In a 400 V three-phase motor, each stator slot needs a lining that keeps the enamelled coils off the stamped steel core.

The core is 180 mm long with 24 straight slots. A slot has a round bottom of 5 mm radius. From there two flanks, each 11.5 mm long, close in to a width of 6.9 mm at the end toward the rotor. Coils go in from that end, 42 turns of three 0.8 mm wires. A separate wedge then closes it, with legs that lie inside the liner for 3.5 mm along each flank.

The winding heads begin 5 mm beyond each end of the core. Everything is later baked in varnish. The insulation may reach 130 °C. Wires are pulled over the core's sharp end edges during winding. At 24 a motor, we use 120,000 a year.

The liner is a U of polyester film, open toward the rotor so that the coils can be laid in. It follows the round bottom and both flanks to their ends, where the wedge's legs lap it and leave no bare steel facing the wire.

Film 0.25 mm thick is ample for the voltage: 400 V / 0.25 mm is 1.6 kV/mm, far below what polyester bears. The thickness is there for winding, when wire drags across stamped edges. It still takes only about 10 mm² of each slot.

The liner is 186 mm long, so 3 mm stands out at each end of the core. That keeps the wire off the end edges and stays within the 5 mm before the winding heads.

Flat, it is a plain strip about 40 mm wide. At 120,000 a year it is cut on a steel-rule die and bent hot over a form. Polyester suits the 130 °C limit.

The part in OpenSCAD (millimetres):

```openscad
// Slot liner.

$fn = 96;

STACK_L = 180;
SLOTS = 24;
SLOT_AT = 56.5;
SLOT_R = 5;
SLOT_FLANK = 11.5;
LINER_T = 0.25;
LINER_CUFF = 3;

function polar(r, angle) = [r * cos(angle), r * sin(angle)];

// A round-bottomed slot between parallel teeth.
module stator_slot(inset, flank = SLOT_FLANK) {
    r = SLOT_R - inset;
    lean = 180 / SLOTS;
    end = polar(r, 90 + lean);
    mouth = end - polar(flank, lean);
    steps = ceil($fn * (90 + lean) / 180);

    translate([SLOT_AT, 0])
        polygon(concat(
            [for (i = [0 : steps]) polar(r, (90 + lean) * (2 * i / steps - 1))],
            [mouth, [mouth[0], -mouth[1]]]
        ));
}

linear_extrude(height = STACK_L + 2 * LINER_CUFF)
    difference() {
        stator_slot(0);
        stator_slot(LINER_T, SLOT_FLANK + 1);
    }
```
